Each road wheel of our tracked robot is simply two 608 ball bearings (8 x 22 x 7 mm, inner ring 12.5 mm outside) that roll on the track. We need the piece that mounts them on an M5 screw.

From the track's centre line, the faces of the two axle washers stand 8.95 mm to either side. The bearings go against these washers. Guide horns on the track pass between the bearings: 3.2 mm wide at the root, with their tips 7.5 mm from the axle's centre.

The screw's clamping must hold the inner rings fast and leave the outer rings free. A wheel may carry 72 N. Both bearings have to run true with each other, or one will carry all the load.

Two 7 mm bearings in 17.9 mm leave 3.9 mm between them, which gives the horns 0.35 mm each side. A collar of that width keeps the bearings apart. It is 11.5 mm across, so it touches only the inner rings and stays 1.75 mm clear of the horns' tips.

On either side is a seat of 7.98 mm, an easy slide into the 8 mm bores. The bore is 5.1 mm for the M5 screw. The sleeve is 17.5 mm long, 0.2 mm short at each end, so that the washers nip every ring. A standard 608's ring may be up to 0.12 mm narrower than 7 mm, and still stands 0.08 mm proud of the sleeve. Were the sleeve only 0.04 mm short at each end, it would stand 0.08 mm proud of such a ring and leave it loose.

I turn it from 6061-T6 bar in one chucking, so both seats share an axis. The clamped sleeve carries the load in short, thick sections, so aluminium is strong enough; it cuts quickly and needs no coating. Chamfers of 0.3 mm lead the bearings on.

CAD program (build123d, mm):

```python
"""Wheel sleeve."""

from build123d import *

EDGE = 0.3  # chamfer on small turned pieces
NUT = {3: (5.5, 2.4, 4), 4: (7, 3.2, 5), 5: (8, 4.7, 6.2), 6: (10, 5.2, 7)}
WASHER = {3: (3.2, 7, 0.5), 4: (4.3, 9, 0.8), 5: (5.3, 10, 1), 6: (6.4, 12, 1.6)}  # ISO 7089: bore, outside, thickness
BEARING_608 = (8, 22, 7, 12.5)  # bore, outside, width, inner ring
HULL_W = 146
WALL_OUT = HULL_W / 2
TRACK_X = 99.5
ARM_T = 3
ARM_HUB_COLLAR = 3
BUSH_FLOAT = 0.3
BUSH_FLANGE = (9, 1)
ARM_HUB_X = WALL_OUT + BUSH_FLANGE[1] + BUSH_FLOAT / 2
ARM_X = ARM_HUB_X + ARM_HUB_COLLAR
ARM_OUT = ARM_X + ARM_T
WHEEL_X = ARM_OUT + 2 * NUT[5][1] + WASHER[5][2]  # inner face of the inner bearing
WHEEL_GAP = 2 * (TRACK_X - WHEEL_X - BEARING_608[2])
SLEEVE_PLAY, SLEEVE_SHORT = 0.02, 0.2  # under the bearing's bore and full width; a ring may be 0.12 narrower, and the washers must still nip it


def sleeve_profile(bearing, screw, gap):
    """Two seats for the bearings' bores and a collar between their inner rings; z = 0 is the collar's middle."""
    bore, _, width, ring = bearing
    seat, collar, end = (bore - SLEEVE_PLAY) / 2, ring / 2 - 0.5, gap / 2 + width - SLEEVE_SHORT
    half = [(collar, gap / 2), (seat, gap / 2), (seat, end - EDGE), (seat - EDGE, end), (screw / 2 + 0.05, end)]
    return [(r, -z) for r, z in reversed(half)] + half


WHEEL_SLEEVE = (BEARING_608, 5, WHEEL_GAP)
profile = sleeve_profile(*WHEEL_SLEEVE)

with BuildPart() as piece:
    with BuildSketch(Plane.XZ):
        Polygon(*profile, align=None)
    revolve(axis=Axis.Z)

result = piece.part
```
